The left side of our instrument's base flange rests on two height-adjustable chocks with ball seats, which carry weight well but not side load. Please design the piece that ties the flange to the stand beside each chock.

Take the M6 thread in the stand's pad as datum, with the pad's top at height 0. The flange's underside is at height 60 mm. Its M6 thread, open downward, is 125.2 mm away horizontally. The chock is 76 mm across, and its axis lies 74 mm to one side of the line between the threads. One of the flange's 9 mm edge holes, open right through, lies on that line, 34 mm from the flange's thread.

When someone pushes the cover, each piece sees up to 133 N along that line. It mustn't take the flange's weight off the chock. It is used indoors, on a painted steel stand. We need four a year.

The piece must be firm along its length and soft in height. A flat bar with a step is soft in height while one of its screws is loose, and firm along its length once both are tight, where a stiff block would carry weight that belongs to the chock. I make it 14 × 4 mm in S235, laser-cut and bent twice by 45 degrees over a 4 mm inside radius.

The step is 56 mm, so the lower end lies on the pad and the upper end's top face meets the flange at 60 mm. With both ends held flat, 133 N gives 133 × 56/2 = 3.7 N m, or 100 MPa in the full section of 37 mm³ and at most 189 MPa across a screw hole, where 19.7 mm³ is left, against a yield of 235 MPa. In height it yields about 1 mm per 96 N, taken as a straight bar, as long as one end can slide under its screw. Once both screws are tight, the step ties height to length, and 0.1 mm takes about 120 N. So set the chock first and tighten the pad's screw last, and ease that screw before the chock is turned again. The play in its hole lets the end slide 0.3 mm, which is enough for about 0.5 mm of height. If the flange stands further than that from 60 mm, the bar must be made with a step to suit.

Each end has one 6.6 mm hole and runs 9 mm past it. The bar's edge stays 29 mm clear of the chock. Its upper bend blocks the flange's edge hole on that line from below, so that hole must stay without a bolt. It is painted like the stand.

CAD program (CadQuery, mm):

```python
"""Flange stay. A flat bar, joggled from the pad up to the flange's underside."""

import math
import cadquery as cq

CLEAR = {3: 3.4, 4: 4.5, 5: 5.5, 6: 6.6, 8: 9, 10: 11}  # ISO 273 clearance holes
SPACER_H = 70
STAY_PAD_T = 10
STAY_W = 14
STAY_T = 4
STAY_R = 4
STAY_SLOPE = 45
STAY_END = 9
STAY_LOW, STAY_HIGH = (-472, 337), (-425, 221)  # its screws, in the pad and under the flange


def bend(corner):
    """Selects the bar's two edges across a bend, one on each side of the bar."""
    (x1, z1), (x2, z2) = under[corner], over[corner]
    return cq.selectors.NearestToPointSelector((x1, 0, z1)) + cq.selectors.NearestToPointSelector((x2, 0, z2))


STAY_L, STAY_RISE = math.dist(STAY_LOW, STAY_HIGH), SPACER_H - STAY_PAD_T - STAY_T
STAY_FOOT = (STAY_L - STAY_RISE / math.tan(math.radians(STAY_SLOPE))) / 2  # from a screw to its bend

mitre = STAY_T / 2 * math.tan(math.radians(STAY_SLOPE / 2))
under = [(-STAY_END, 0), (STAY_FOOT + mitre, 0), (STAY_L - STAY_FOOT + mitre, STAY_RISE), (STAY_L + STAY_END, STAY_RISE)]
over = [(STAY_L - x, STAY_RISE + STAY_T - z) for x, z in under]

holes = (
    cq.Workplane("XY")
    .pushPoints([(0, 0), (STAY_L, 0)])
    .circle(CLEAR[6] / 2)
    .extrude(SPACER_H)
)
result = (
    cq.Workplane("XZ")
    .polyline(under + over)
    .close()
    .extrude(STAY_W / 2, both=True)
    .edges(bend(1))
    .fillet(STAY_R + STAY_T)
    .edges(bend(2))
    .fillet(STAY_R)
    .cut(holes)
)
```
